Under the rear half of a glue spraying machine's table lies a bay with a suction blower. This part closes the back of the bay round a removable cover. Measure from the left side wall and from the cabinet's underside.

- It joins two side walls 1260 mm apart, a floor at 0 and a deck whose underside is at 874 mm.
- The cover is a flat sheet from 60 to 1200 mm across and from 65 to 650 mm up. Its M4 screws stand at 71, 630 and 1189 mm across and at 76, 357.5 and 639 mm up, with none in the middle.
- The blower is 240 mm across, with a terminal box reaching 150 mm from its axis. The axis is 470 mm from the left wall. For repair it is lowered until its top is at 600 mm, then drawn out to the rear.
- Screws are undone from outside only.
- Build rate: 150 a year.

A flat frame is enough, because the walls, floor and deck hold all four of its edges. I cut it by laser from 1 mm DC01, 1260 × 874 mm, and weld it in. It ties the two side walls together across the back of the cabinet.

The window is 1092 × 537 mm, so the cover laps the frame by 24 mm all round. Its upper edge is at 626 mm, which lets the lowered blower pass with about 26 mm to spare. The corners have a 3 mm radius.

Eight holes of 5.4 mm take M4 clinch nuts, since 1 mm of steel is too thin to tap and nobody can hold a nut behind it. Their centres lie 13 mm from the window's edge. The nuts go in on the press before welding, while the sheet is still loose and flat.

The part in build123d (millimetres):

```python
"""Rear frame. x = 0 lies 710 to the right of the left side wall, and z = 0 lies 100 below the cabinet's underside."""

from build123d import *

SKIN = 1.0
CLINCH = {3: (4.2, 6.3, 1.5), 4: (5.4, 7.9, 2), 5: (6.4, 8.7, 2), 6: (8.7, 11, 4)}  # hole, body, height
SILL = 100
LEDGE = 975
WELL_L = -710
WELL_R = 550
COVER_LAP = 24
REAR_COVER = (WELL_L + 60, 165, WELL_R - 60, 750)
FRONT = Plane.XZ
UNDER = (Align.CENTER, Align.CENTER, Align.MAX)


def corners(box, inset=0):
    x0, y0, x1, y1 = box
    return [(x0 + inset, y0 + inset), (x1 - inset, y0 + inset), (x1 - inset, y1 - inset), (x0 + inset, y1 - inset)]


def rim_screws(box):
    """A cover's screws: at its corners and the middle of each side."""
    points = corners(box, 11)
    return points + [((a[0] + b[0]) / 2, (a[1] + b[1]) / 2) for a, b in zip(points, points[1:] + points[:1])]


def outline(points, r=0, plane=Plane.XY):
    """A polygon with rounded corners."""
    if sum(a[0] * b[1] - a[1] * b[0] for a, b in zip(points, points[1:] + points[:1])) < 0:
        points = points[::-1]
    with BuildSketch(plane) as sketch:
        Polygon(*points, align=None)
        if r:
            fillet(sketch.vertices(), r)
    return sketch.sketch


def holes(plane, points, d, depth):
    """Holes from a plane, against its normal."""
    with Locations(*[plane.location * Pos(*p) for p in points]):
        Cylinder(d / 2, depth, align=UNDER, mode=Mode.SUBTRACT)


CUT = Mode.SUBTRACT


def cover_window(box, face):
    """The opening behind a cover, and the holes for its clinch nuts."""
    extrude(outline(corners(box, COVER_LAP), 3, face), -SKIN, mode=CUT)
    holes(face, rim_screws(box), CLINCH[4][0], SKIN)


with BuildPart() as frame:
    extrude(outline(corners((WELL_L, SILL, WELL_R, LEDGE - SKIN)), plane=FRONT), -SKIN)
    cover_window(REAR_COVER, FRONT)

result = frame.part
```
